- What it does: lower cheek of a rope drum under a quadcopter. It passes the motor's torque to the drum, and it is the first thing to meet the floor in a tilted landing.
- Measured from: the drum's axis and the flange's underside.
- Above: six 6 mm posts on a 52 mm circle. M3 screws hold them from below; their heads, 5.7 mm across and 1.65 mm high, are the vehicle's feet.
- Centre: a drive hub 20 mm across stands on top, with a 7 mm spigot pointing down and three M2.5 screws from below on a 14 mm circle, midway between posts.
- Rope is wound out to radius 50; a fixed eye begins at 64.
- Peak torque 0.25 N m. Landings tilted up to 15° must leave no set.
- Ten are made a year. Keep it light.

At 15° the rim reaches the floor before the screw heads do. With a 56 mm radius it must bend (56 − 27.5) × tan 15° − 1.65 = 6 mm at a spoke before a head takes over. So the flange is made to give way.

In 1.5 mm nylon a spoke about 25 mm long sees 3 × 1.5 × 6 / (2 × 25²) = 2.2% strain and springs back. At 3 mm it would see over 4%, about where dry nylon starts to take a set. The spokes begin at the posts, 7.5 mm wide, and taper to 4.5 mm at a 3.5 mm rim.

Inside the posts, three 6 mm bars join the hub to the drum. At 0.25 N m each carries about 5 N sideways, or 3 MPa, so the rest is cut out as three windows. A 7.2 mm hole centres the hub's spigot. The sheet is routed, then tumbled to clear edges that could catch the rope.

The model, in FreeCAD:

```python
"""Lower flange."""

import FreeCAD as App
import Part
from FreeCAD import Vector

CLEAR = {2: 2.2, 2.5: 2.7, 3: 3.2}  # close clearance holes
POSTS = 6
POST_R = 26
POST_D = 6
FLANGE_R, RIM_W, SPOKE_W, SPOKE_ROOT_W, SPOKE_BLEND = 56, 3.5, 4.5, 7.5, 2.5
FLANGE_T = 1.5  # thin enough to bend aside in a landing on the rim, and to spring back
INNER_RING_R = (22.5, 29.5)
HUB_D = 20
HUB_SPIGOT = (7, FLANGE_T)
HUB_SCREW_R = 7
HUB_ANGLE = 180 / POSTS  # puts the hub's screws midway between posts


def disc(radius, x=0):
    return Part.makeCylinder(radius, FLANGE_T, Vector(x, 0, 0))


def polar(shape, count, start=0):
    return [shape.rotated(Vector(0, 0, 0), Vector(0, 0, 1), start + i * 360 / count) for i in range(count)]


def blend_corners(solid):
    # only the upright edges have their centres at mid thickness
    corners = [e for e in solid.Edges if abs(e.CenterOfMass.z - FLANGE_T / 2) < 1e-4]
    return solid.makeFillet(SPOKE_BLEND, corners)


def flange_outline():
    tip = FLANGE_R - RIM_W / 2
    points = [
        Vector(POST_R, -SPOKE_ROOT_W / 2, 0),
        Vector(tip, -SPOKE_W / 2, 0),
        Vector(tip, SPOKE_W / 2, 0),
        Vector(POST_R, SPOKE_ROOT_W / 2, 0),
    ]
    spoke = Part.Face(Part.makePolygon(points + points[:1])).extrude(Vector(0, 0, FLANGE_T))
    gaps = disc(FLANGE_R - RIM_W).cut(disc(INNER_RING_R[1])).cut(polar(spoke, POSTS))
    plan = disc(FLANGE_R).cut([blend_corners(s) for s in gaps.Solids])
    return plan.cut(polar(disc(CLEAR[3] / 2, POST_R), POSTS))


arm = Part.makeBox(POST_R, POST_D, FLANGE_T, Vector(0, -POST_D / 2, 0))
windows = disc(INNER_RING_R[0]).cut(disc(HUB_D / 2 + 2)).cut(polar(arm, 3))

flange = flange_outline()
flange = flange.cut([blend_corners(s) for s in windows.Solids])
flange = flange.cut(disc(HUB_SPIGOT[0] / 2 + 0.1))
flange = flange.cut(polar(disc(CLEAR[2.5] / 2, HUB_SCREW_R), 3, HUB_ANGLE))

result = flange
Part.show(result)
```
